- Takes the drive from a worm gear motor to a short roller chain that feeds a cutting carriage.
- Motor: 8 N m at 12 rpm. Its 12 mm shaft has a flat 1 mm deep and ends 30.5 mm from the mounting face; the flat starts 8 mm from that face.
- Chain: 12.7 mm pitch, 7.75 mm rollers, 3.3 mm between inner plates, plates 10 mm high. Its middle runs 27.5 mm from the mounting face.
- Chain speed wanted: about 25 mm/s.
- Grit and some damp reach it. It must come off the shaft for service.
- 300 a year.

Speed settles the tooth count: 25 mm/s at 12 rpm is 125 mm per turn, and ten teeth of 12.7 mm give 127 mm. The pitch radius is then 20.5 mm and the chain pull 8 / 0.0205 = 390 N.

The teeth are 2.8 mm wide, which leaves 0.5 mm inside the chain. C45 stands up to gritty rollers better than mild steel, and blackening is enough against damp.

The chain runs well out on the shaft, so a 28 mm hub reaches back toward the motor and makes the part 22 mm long. That gives the 12 mm bore a long seat and puts an M6 set screw 13 mm from the middle of the teeth, over the shaft's flat, where a key can reach it. Blank and bore are turned from bar; the teeth are then milled and the screw hole tapped.

CAD program (CadQuery, mm):

```python
"""Motor sprocket. Its origin is on the axis in the middle of the teeth, 27.5 mm from the motor's mounting face; +z points toward the motor."""

import math
import cadquery as cq

CHAIN_P = 12.7
CHAIN_ROLLER = 7.75
TEETH, TOOTH_W, SPROCKET_D, SPROCKET_HUB = 10, 2.8, 46, 28
SPROCKET_R = CHAIN_P / 2 / math.sin(math.pi / TEETH)
FEED_SHAFT_D = 12
MOTOR_SPROCKET_L = 22
SET_SCREW_Z = 13


def polar(r, angle):
    return r * math.cos(math.radians(angle)), r * math.sin(math.radians(angle))


def tooth_gaps():
    """A gap at each roller of the chain as it lies."""
    r = CHAIN_ROLLER / 2 + 0.2
    flank = polar(r, 125)
    far = (flank[0] + polar(8, 35)[0], flank[1] + polar(8, 35)[1])
    gap = (
        cq.Workplane("XY")
        .moveTo(*far)
        .lineTo(*flank)
        .threePointArc((-r, 0), (flank[0], -flank[1]))
        .lineTo(far[0], -far[1])
        .close()
        .extrude(TOOTH_W, both=True)
        .val()
    )
    return (
        cq.Workplane("XY")
        .polarArray(SPROCKET_R, 90, 360, TEETH)
        .eachpoint(lambda loc: gap.moved(loc))
    )


def motor_sprocket_blank():
    base = cq.Workplane("XY", origin=(0, 0, -TOOTH_W / 2))
    hub = (
        base.circle(SPROCKET_HUB / 2)
        .extrude(MOTOR_SPROCKET_L)
        .faces(">Z")
        .edges()
        .chamfer(0.5)
    )
    bore = base.circle(FEED_SHAFT_D / 2).extrude(MOTOR_SPROCKET_L)
    return (
        base.circle(SPROCKET_D / 2)
        .extrude(TOOTH_W)
        .union(hub)
        .cut(bore)
        .edges("%CIRCLE")
        .edges(cq.selectors.RadiusNthSelector(0))
        .chamfer(0.4)
    )


# set screw on the shaft's flat
set_screw = (
    cq.Workplane("XZ", origin=(0, 0, SET_SCREW_Z))
    .circle(6 / 2)
    .extrude(-SPROCKET_HUB)
)

result = motor_sprocket_blank().cut(tooth_gaps()).cut(set_screw)
```
